Fourteen times in every robot, a link must hang on a servo that carries it from both sides; at 1,000 robots that makes 14,000 pieces a year. Measured from the middle of the shaft, a driven horn and a free disc, both 20 mm across, have their outer faces 25.5 mm to either side, with four screw holes on a 14 mm circle. The horn also has a centring pilot 7.3 mm in diameter and 0.5 mm high. The servo's head and its bent lead stay within 21 mm of the shaft and must pass inside the part. The next bracket bolts on 25 mm from the shaft with four M2 screws on a 14 mm circle, and must also fit when turned by 90 degrees. In each of the two shoulders the part is screwed to a second servo's horn instead, which has the same pilot and screw circle, and an M3 screw in its middle. The horn holds 0.6 N m for long and stalls at 1.78 N m. Weight counts, since legs carry most of them.

At 14,000 a year this piece pays for a progressive die, so it is a plain U from one strip of aluminium 5052-H32, 20 mm wide with two square bends.

The arms lie on the two discs and measure 54 mm over all. Each has a 7.5 mm eye; the one on the horn snaps over its pilot and holds the link while the screws go in. The web's inside is 23.5 mm from the shaft, which leaves 2.5 mm over the bent lead. Its four holes sit at 45 degrees on the 14 mm circle, so a second bracket fits straight or a quarter turn round. The web has a 7.5 mm eye too, for the pilot and middle screw of the shoulder's horn.

Torque twists the web between arm and screws. At 0.6 N m a 1.5 mm strip sees at most 3 × 600 / (20 × 1.5²) = 40 MPa. At stall it is 119 MPa, about the sheet's yield in shear and to be tested; 1 mm sheet would see 267 MPa and fail. Two spare holes are punched in each arm.

The part in FreeCAD (millimetres):

```python
"""Yoke. The U that joins a link to its servo: its arms lie on horn and idler disc, its web on the next bracket or, in the shoulder, on a second servo's horn."""

import math
import FreeCAD as App
import Part
from FreeCAD import Vector

SHEET = 1.5
SHEET_BEND = 2 * SHEET
M2_CLEAR = 2.2
DISC_FACE = 25.5
DISC_CIRCLE = 14
DISC_HOLES = [(DISC_CIRCLE / 2 * i, DISC_CIRCLE / 2 * j) for i, j in ((1, 0), (0, 1), (-1, 0), (0, -1))]
YOKE_WIDTH, YOKE_REACH, YOKE_EYE = 20, 25, 7.5
YOKE_SPARE_HOLES = [(17, 6), (17, -6)]
WEB_PITCH = DISC_CIRCLE / 2 * math.sin(math.radians(45))
WEB_HOLES = [(i * WEB_PITCH, j * WEB_PITCH) for i in (1, -1) for j in (1, -1)]

half, root = YOKE_WIDTH / 2, YOKE_REACH - SHEET_BEND
top = DISC_FACE + SHEET

# arm, rounded about the servo's axis
a, b = Vector(root, half, DISC_FACE), Vector(root, -half, DISC_FACE)
c, d = Vector(0, -half, DISC_FACE), Vector(0, half, DISC_FACE)
outline = Part.Wire([
    Part.LineSegment(b, c).toShape(),
    Part.Arc(c, Vector(-half, 0, DISC_FACE), d).toShape(),
    Part.LineSegment(d, a).toShape(),
    Part.LineSegment(a, b).toShape(),
])
arm = Part.Face(outline).extrude(Vector(0, 0, SHEET))

# bend from the arm down to the web
up = Vector(0, 0, SHEET)
section = Part.Face(Part.makePolygon([a, b, b + up, a + up, a]))
bend = section.revolve(Vector(root, 0, top - SHEET_BEND), Vector(0, 1, 0), 90)

web_height = 2 * (DISC_FACE - SHEET)
web = Part.makeBox(SHEET, YOKE_WIDTH, web_height, Vector(YOKE_REACH - SHEET, -half, -web_height / 2))

others = [bend, web] + [s.mirror(Vector(0, 0, 0), Vector(0, 0, 1)) for s in (arm, bend)]
yoke = arm.multiFuse(others).removeSplitter()

# holes through both arms, then through the web
drills = [Part.makeCylinder(YOKE_EYE / 2, 2 * top + 2, Vector(0, 0, -top - 1))]
for x, y in DISC_HOLES + YOKE_SPARE_HOLES:
    drills.append(Part.makeCylinder(M2_CLEAR / 2, 2 * top + 2, Vector(x, y, -top - 1)))
drills.append(Part.makeCylinder(YOKE_EYE / 2, 2 * SHEET_BEND, Vector(root, 0, 0), Vector(1, 0, 0)))
for y, z in WEB_HOLES:
    drills.append(Part.makeCylinder(M2_CLEAR / 2, 2 * SHEET_BEND, Vector(root, y, z), Vector(1, 0, 0)))

result = yoke.cut(drills)
Part.show(result)
```
